- Closes the cell bay in the back of a pocket toy, flush with its egg-shaped skin.
- Datum: floor and centre of the recess in the shell, which is 30.0 × 15.4 mm with 4.2 mm corners. Left and right are as seen from the toy's front. The skin lies about 9 mm above the floor at the middle and 4 mm at the short ends.
- Left end: a window under the wall, 6.8 mm high, reaches 1.7 mm past the recess and up to 1.3 mm above the floor.
- Right side: an M2 thread 11.2 mm from the centre, 3 mm long, starting 1.3 mm below the floor.
- Three button cells, 11.6 mm across, lie in a row 16.2 mm long, its middle 1.45 mm left of centre. They stand 4.5 mm above the floor and must not jump out.
- Only a tool may open it, and the screw must stay with it.
- 200,000 a year.

One screw and one hook are enough for a cover this small. A tongue 6.4 mm wide and 1.2 mm thick enters the window and reaches 1.1 mm behind the wall. An M2 × 6 screw holds the other side. A recess under its boss takes a retaining washer, so the screw stays with the door.

The door is 29.6 × 15 mm, which leaves 0.2 mm a side. It is a shell, not a block: about 1.5 mm of skin and a 1.2 mm rim down to the recess floor. A solid piece up to 9 mm thick would sink.

A rib 14.2 mm long stops 0.1 mm above the cells and keeps them in the trough.

I mould it in ABS to match the body. Inside corners under the skin and round boss and rib have radii of 0.3 to 0.8 mm, while the outer edge stays square for a close joint. The gate is on the tongue's tip, which lies free in the window.

The part in CadQuery (millimetres):

```python
"""Battery door, in the toy's own axes: x to the right, y out of its back, z up from the ground.

y = 0 is the seam between the toy's front and rear shells. The brief's datum, the middle of the recess floor, is at (0, DOOR_Y, BAY_Z).
"""

import math
import cadquery as cq

EGG = [(0, 11), (6.5, 11.4), (12, 12.8), (18.8, 17.3), (22.9, 25.3), (23.8, 33), (22.2, 43.5), (18.8, 51.6), (14.7, 57.7), (8, 63.3), (0, 65.2)]  # radius, height
EGG_DEPTH = 0.92  # depth over width
RIB = 1.2
DRAFT, BOSS_DRAFT = math.tan(math.radians(0.6)), math.tan(math.radians(1))  # ribs, bosses
LEAD = 0.3  # lead-in chamfers
PLAY = 0.1
BURIED = 24  # ribs and bosses run this far from the seam, into the wall
CELL_D, CELL_H = 11.6, 5.4
BAY_X = -2.65
BAY_Y = 11.7
BAY_Z = 30.5
STRIP = 0.3
DIMPLE_H = 0.4
CELL_SPRING = dict(wire=0.35, outer=4.2, active_coils=3, free_length=5.4, fitted_length=2.8)  # 2.3 N on the highest cells, 1.2 N on the lowest
BAY_L = 2 * STRIP + CELL_SPRING["fitted_length"] + 3 * CELL_H + DIMPLE_H
CELLS_X = BAY_X - BAY_L / 2 + STRIP + CELL_SPRING["fitted_length"]  # minus end of the row
DOOR_W, DOOR_H, DOOR_R, DOOR_Y, DOOR_T = 29.6, 15, 4, 13, 1.6
DOOR_BOSS_D, DOOR_FILLETS = 6.4, (0.8, 0.6, 0.3)  # inside radii: between boss and rim, under the skin, at the root of the rib
TONGUE_W, TONGUE_L, TONGUE_T = 6.4, 1.3, 1.2
DOOR_SCREW_X, DOOR_SCREW_Y = 11.2, 14.8


def egg_line(inset=0.0):
    """The side line of the body from belly to crown, or a line that far inside it."""
    ends = [cq.Vector(1, 0, 0), cq.Vector(-1, 0, 0)]
    skin = cq.Edge.makeSpline([cq.Vector(r, 0, z) for r, z in EGG], tangents=ends, scale=False)
    if not inset:
        return skin
    points = [skin.positionAt(k / 16) + skin.tangentAt(k / 16).cross(cq.Vector(0, 1, 0)) * inset for k in range(17)]
    return cq.Edge.makeSpline(points, tangents=ends, scale=False)


def egg(side, inset=0.0):
    """The front (-1) or rear (1) half of the body as a solid."""
    line = egg_line(inset)
    outline = cq.Wire.assembleEdges([line, cq.Edge.makeLine(line.endPoint(), line.startPoint())])
    half = cq.Solid.revolve(outline, [], 180, cq.Vector(0, 0, 0), cq.Vector(0, 0, side))
    squash = cq.Matrix([[1, 0, 0, 0], [0, EGG_DEPTH, 0, 0], [0, 0, 1, 0]])
    return cq.Workplane(obj=half.transformGeometry(squash))


def block(w, h, y0, y1, r, x=0, z=0, draft=DRAFT):
    """A block along y, w by h at y0, that widens toward y1."""
    more = abs(y1 - y0) * draft
    near = cq.Sketch().rect(w, h).vertices().fillet(r)
    far = cq.Sketch().rect(w + 2 * more, h + 2 * more).vertices().fillet(r + more)
    return (
        cq.Workplane("XZ", origin=(x, y0, z))
        .placeSketch(near, far.moved(cq.Location(cq.Vector(0, 0, y0 - y1))))
        .loft(ruled=True)
    )


def turned(profile, x=0, z=0):
    """A round body along y from its (radius, y) points."""
    return (
        cq.Workplane("XY", origin=(x, 0, z))
        .polyline([(0, profile[0][1]), *profile, (0, profile[-1][1])])
        .close()
        .revolve(360, (0, 0, 0), (0, 1, 0))
    )


def post(d, y0, y1, x=0, z=0, draft=BOSS_DRAFT):
    """A round boss or bore along y, d across at y0, that widens toward y1."""
    return turned([(d / 2, y0), (d / 2 + abs(y1 - y0) * draft, y1)], x, z)


def roof(part):
    """The largest face that looks out of the back."""
    return part.faces().filter(lambda f: f.normalAt().y > 0.7).sort(lambda f: f.Area())[-1]


beside_boss, under_skin, rib_root = DOOR_FILLETS

room = (
    block(DOOR_W - 2 * RIB, DOOR_H - 2 * RIB, DOOR_Y, BURIED, DOOR_R - RIB, z=BAY_Z, draft=-DRAFT)
    .cut(post(DOOR_BOSS_D, DOOR_Y, BURIED, DOOR_SCREW_X, BAY_Z))
    .edges(
        cq.selectors.BoxSelector(
            (DOOR_SCREW_X, DOOR_Y + 1, BAY_Z - DOOR_BOSS_D / 2),
            (DOOR_W, BURIED - 1, BAY_Z + DOOR_BOSS_D / 2),
        )
    )
    .fillet(beside_boss)
    .intersect(egg(1, DOOR_T))
)
room = roof(room).edges().fillet(under_skin)
room = room.cut(block(3 * CELL_H - 2, 1, BAY_Y + CELL_D / 2 + PLAY, BURIED, 0.4, CELLS_X + 1.5 * CELL_H, BAY_Z))  # rib that keeps the cells down
room = room.newObject(roof(room).val().innerWires()[0].Edges()).fillet(rib_root)

x = -DOOR_W / 2 - TONGUE_L
tongue = (
    cq.Workplane("XY", origin=(0, 0, BAY_Z - TONGUE_W / 2))
    .polyline([
        (x, DOOR_Y),
        (x + TONGUE_L + 0.5, DOOR_Y),
        (x + TONGUE_L + 0.5, DOOR_Y + TONGUE_T),
        (x + LEAD, DOOR_Y + TONGUE_T),
        (x, DOOR_Y + TONGUE_T - LEAD),
    ])
    .close()
    .extrude(TONGUE_W)
)
screw_hole = turned(
    [(2.1, DOOR_Y), (2.1, DOOR_Y + 0.6), (1.1, DOOR_Y + 0.6), (1.1, DOOR_SCREW_Y), (2.15, DOOR_SCREW_Y), (2.3, BURIED)],
    DOOR_SCREW_X,
    BAY_Z,
)

door = (
    block(DOOR_W, DOOR_H, DOOR_Y, BURIED, DOOR_R, z=BAY_Z, draft=-DRAFT)
    .intersect(egg(1))
    .cut(room)
    .union(tongue)
    .cut(screw_hole)
)

result = door
```
